Two circuit boards, 3 x 32 x 590 mm and 70 g each, must stay with a tall glass screen when its rear column is removed. This part carries them and ties column to glass. Measure x forward from the glass's rear edge, y back from its rear face, z from the floor. The part is held by foam tape, 15 mm wide and 1.5 thick, at x 0.5 to 15.5. The boards stand upright across the glass at x -26 to -23, y 7.25 to 39.25, centred on z 853 and 1,457. Their 8 x 30 mm sockets point forward at y 27.25. Column studs with M4 threads end at x -14, y 1.5, z 515, 666, 817, 968, 1,119, 1,572 and 1,723. Flat films loop behind the boards to x -33. Free height is 399 to 1,772; below it the column's foot slides out when the column is removed. The column may be pulled with 120 N. 200 a year.

An angle does both jobs: one leg lies on the tape and the studs, the other carries the boards. I laser-cut it from 2 mm aluminium 5052 and bend it once. It weighs about 0.53 kg where steel would weigh 1.6, and all of that hangs on the tape. With both boards the tape sees 6.6 N over 15 x 1,369 mm, which is very little.

The foot is 39 mm wide, from the tape's front edge to the boards. Seven 5.5 mm holes for M4 screws leave room to settle, so the column can find its place on the glass. If one screw took the whole 120 N, 14.5 mm from the tape, a 60 mm length of foot would see about 43 N/mm².

The other leg ends level with the boards. Two windows of 12 x 36 mm let their sockets look through, with 2 to 3 mm to spare all round.

The part in CadQuery (millimetres):

```python
"""Board rail. The glass's rear edge lies at x = -330 and its rear face at y = 4.75; z counts from the floor."""

import cadquery as cq

EDGE_BREAK = 0.3  # large sheets that a hand can meet pass a belt deburrer as flat blanks, before they are bent, welded and coated; small pieces are tumbled
GLASS_TOP = 1772
GLASS_T = 4
PANEL_T = 1.5
STACK = PANEL_T / 2 + GLASS_T
COLUMN_X = (-374, -314)
FILM_W = 40
FILM_PITCH = 151
FILM_Z = [626 + FILM_PITCH * k for k in range(8)]
SOURCE_Z = (853, 1457)
SOURCE_SOCKET = (5, 8, 30)
SOURCE_SOCKET_Y = 32
TAPE_T = 1.5
RAIL_T = 2
RAIL_X = -353
RAIL_LEG_Y = 44
RAIL_Z, RAIL_TOP = 400, GLASS_TOP - 3  # the column's foot slides out under it
RAIL_Y = STACK + TAPE_T + RAIL_T  # its back
RAIL_HOLE = 5.5
RAIL_SCREW_X = -344
RAIL_SCREW_Z = [FILM_Z[0] + FILM_W + FILM_PITCH * k for k in (-1, 0, 1, 2, 3, 6, 7)]  # between the films, clear of the microphones and the camera in the column

outer = (RAIL_X, RAIL_Y - RAIL_T)
inner = (RAIL_X + RAIL_T, RAIL_Y)
middle_z = (RAIL_Z + RAIL_TOP) / 2

rail = (
    cq.Workplane("XY", origin=(0, 0, RAIL_Z))
    .polyline([
        outer,
        (COLUMN_X[1], outer[1]),
        (COLUMN_X[1], inner[1]),
        inner,
        (inner[0], RAIL_LEG_Y),
        (outer[0], RAIL_LEG_Y),
    ])
    .close()
    .extrude(RAIL_TOP - RAIL_Z)
    .edges(cq.selectors.NearestToPointSelector((*inner, middle_z)))
    .fillet(RAIL_T)
    .edges(cq.selectors.NearestToPointSelector((*outer, middle_z)))
    .fillet(2 * RAIL_T)
)

sockets = (
    cq.Workplane("YZ", origin=(RAIL_X, 0, 0))
    .pushPoints([(SOURCE_SOCKET_Y, z) for z in SOURCE_Z])
    .rect(SOURCE_SOCKET[1] + 4, SOURCE_SOCKET[2] + 6)
    .extrude(RAIL_T)
    .edges("|X")
    .fillet(2)
)
rail = rail.cut(sockets)

# where both faces of the sheet meet its outline and its openings
outline = (
    rail.faces("<Z or >Z or >X or >Y")
    .edges()
    .filter(lambda edge: abs(edge.Length() - RAIL_T) > 0.01)
    .vals()
)
openings = [edge for face in rail.faces().vals() for wire in face.innerWires() for edge in wire.Edges()]
rail = rail.newObject(outline + openings).chamfer(EDGE_BREAK)

# the screws fill these holes, so their edges stay sharp
screw_holes = (
    cq.Workplane("XZ")
    .pushPoints([(RAIL_SCREW_X, z) for z in RAIL_SCREW_Z])
    .circle(RAIL_HOLE / 2)
    .extrude(-RAIL_Y)
)

result = rail.cut(screw_holes)
```
